- Seals the slot of a 25 mm-bore rodless air cylinder from inside; 3,000 a year.
- Datum: bore axis and barrel end faces, 656 mm apart. The slot is 4 mm wide with 0.3 mm rounded edges. It opens in a flat roof 10.1 mm wide, 11.2 mm above the axis.
- Pressure of 8 bar holds the band against the roof. Without pressure, magnets beside the slot must hold it.
- The passing piston bends it down about 3 mm, at no less than R80, on every stroke.
- Rubber piston lips slide along the band and must seal across its edges. So must a fixed O-ring 8.6 mm inside each barrel face.
- At each end an M3 screw passes through it, 3.2 mm inside the barrel face. The fitter must be able to pull it straight by 1 mm either way first.
- Beyond each barrel face, the end cap has a pocket 18.5 mm deep for the band's tail. The cap's pocket under its air port, which faces sideways, is only 4 mm deep.
- -10 to +80 °C.

The band must be thin to bend, yet bridge the slot. At 0.15 mm, bending to R80 gives 210,000 × 0.15 / 160 = 197 MPa. Across the 4.6 mm between the rounded slot edges, 8 bar gives 0.75 × 0.8 × 4.6² / 0.15² = 564 MPa. Hardened 420 stainless strip takes both, and it is magnetic.

A width of 9 mm covers the slot by 2.5 mm each side and stays on the flat roof. A square edge would leave a 0.15 mm step for air to pass under the lips. Both edges are therefore ground at 6° on the piston's side, down to 0.02 mm.

The strip is punched and cut to length. Its end slots are 3.2 mm wide and let the M3 screws shift 1 mm each way. Tails reach 3.5 mm past the barrel, each with a 1.5 mm hole for a hook that draws the band straight. Pulled out by 1 mm, a tail reaches 3.5 + 1 = 4.5 mm. That clears the 18.5 mm pocket, but would strike the floor of the 4 mm one by 0.5 mm, so no end cap may be fitted with its port over the slot.

CAD program (FreeCAD, mm):

```python
"""Inner band. Its edges are ground to a feather on the piston's side, so that lips and O-rings close over them.
The origin is on the bore axis, midway between the barrel's end faces; x runs along the bore, z toward the slot."""

import FreeCAD as App
import Part
from FreeCAD import Vector
from math import cos, radians, tan

STROKE = 500
DEAD_LENGTH = 100  # end cap's outer face to the piston's middle at the stop
LENGTH = STROKE + 2 * DEAD_LENGTH
CARRIAGE_X = -223.5
CAP_L = 22
BARREL_L = LENGTH - 2 * CAP_L
ROOF_Z = 11.2
BAND_T = 0.15
BAND_R = 80
INNER_ANGLE = 9
INNER_W, INNER_TAIL, FEATHER_EDGE, FEATHER_ANGLE = 9, 3.5, 0.02, 6
INNER_Z = ROOF_Z - BAND_T
LOCK_PLAY = 1
INNER_SCREW_X = -3.2
INNER_SLOT_W, HOOK_HOLE_X, HOOK_HOLE_D = 3.2, 1.6, 1.5
TUNNEL_TOP = 8.6
YOKE_L = 40
SADDLE_PROUD, BAND_GAP = 0.5, 0.03  # the piston's guides stand 0.5 off its aluminium, and the band 0.03 off the guides
DIP_Z = TUNNEL_TOP - SADDLE_PROUD


def band_tangent(angle):
    return BAND_R * tan(radians(angle / 2))


def band_path(half_length, seat, lifted, angle):
    """Corners (x, z) of a band's middle line. The band is flat strip, which the piston's guides bend as it passes."""
    start = YOKE_L / 2 + band_tangent(angle)
    end = start + abs(lifted - seat) / tan(radians(angle))
    corners = [(-half_length, seat), (CARRIAGE_X - end, seat), (CARRIAGE_X - start, lifted),
               (CARRIAGE_X + start, lifted), (CARRIAGE_X + end, seat), (half_length, seat)]
    return [(x, z + BAND_T / 2) for x, z in corners]


INNER_PATH = band_path(BARREL_L / 2 + INNER_TAIL, INNER_Z, DIP_Z - BAND_GAP - BAND_T, INNER_ANGLE)


def rounded_path(path, radius):
    """A wire through the corners (x, z), each rounded to the radius."""
    points = [Vector(x, 0, z) for x, z in path]
    edges = []
    last = points[0]
    for before, corner, after in zip(points, points[1:], points[2:]):
        d1 = (corner - before).normalize()
        d2 = (after - corner).normalize()
        half_turn = d1.getAngle(d2) / 2
        tangent = radius * tan(half_turn)
        start = corner - d1 * tangent
        end = corner + d2 * tangent
        middle = corner + (d2 - d1).normalize() * (radius / cos(half_turn) - radius)
        edges.append(Part.LineSegment(last, start).toShape())
        edges.append(Part.Arc(start, middle, end).toShape())
        last = end
    edges.append(Part.LineSegment(last, points[-1]).toShape())
    return Part.Wire(edges)


def band(path, outline):
    """A strip along its path; the outline is half its section, from the middle of the strip."""
    x0, z0 = path[0]
    section = outline + [(-y, z) for y, z in reversed(outline)]
    points = [Vector(x0, y, z0 + z) for y, z in section]
    profile = Part.makePolygon(points + points[:1])
    return rounded_path(path, BAND_R).makePipeShell([profile], True, False)


def slot(x, z, centers, width, height):
    """A slot along x, centred on x, standing on z."""
    c, r = centers / 2, width / 2
    a, b = Vector(x - c, -r, z), Vector(x + c, -r, z)
    d, e = Vector(x + c, r, z), Vector(x - c, r, z)
    wire = Part.Wire([
        Part.LineSegment(a, b).toShape(),
        Part.Arc(b, Vector(x + c + r, 0, z), d).toShape(),
        Part.LineSegment(d, e).toShape(),
        Part.Arc(e, Vector(x - c - r, 0, z), a).toShape(),
    ])
    return Part.Face(wire).extrude(Vector(0, 0, height))


bevel = (BAND_T - FEATHER_EDGE) / tan(radians(FEATHER_ANGLE))
strip = band(INNER_PATH, [(INNER_W / 2 - bevel, -BAND_T / 2), (INNER_W / 2, BAND_T / 2 - FEATHER_EDGE), (INNER_W / 2, BAND_T / 2)])
inner = strip.removeSplitter()
for side in (-1, 1):
    screw_x = side * (BARREL_L / 2 + INNER_SCREW_X)
    inner = inner.cut(slot(screw_x, INNER_Z - 1, 2 * LOCK_PLAY, INNER_SLOT_W, 2))
    # a hook draws the band straight
    hook_x = side * (BARREL_L / 2 + HOOK_HOLE_X)
    inner = inner.cut(Part.makeCylinder(HOOK_HOLE_D / 2, 2, Vector(hook_x, 0, INNER_Z - 1)))

result = inner.removeSplitter()
Part.show(result)
```
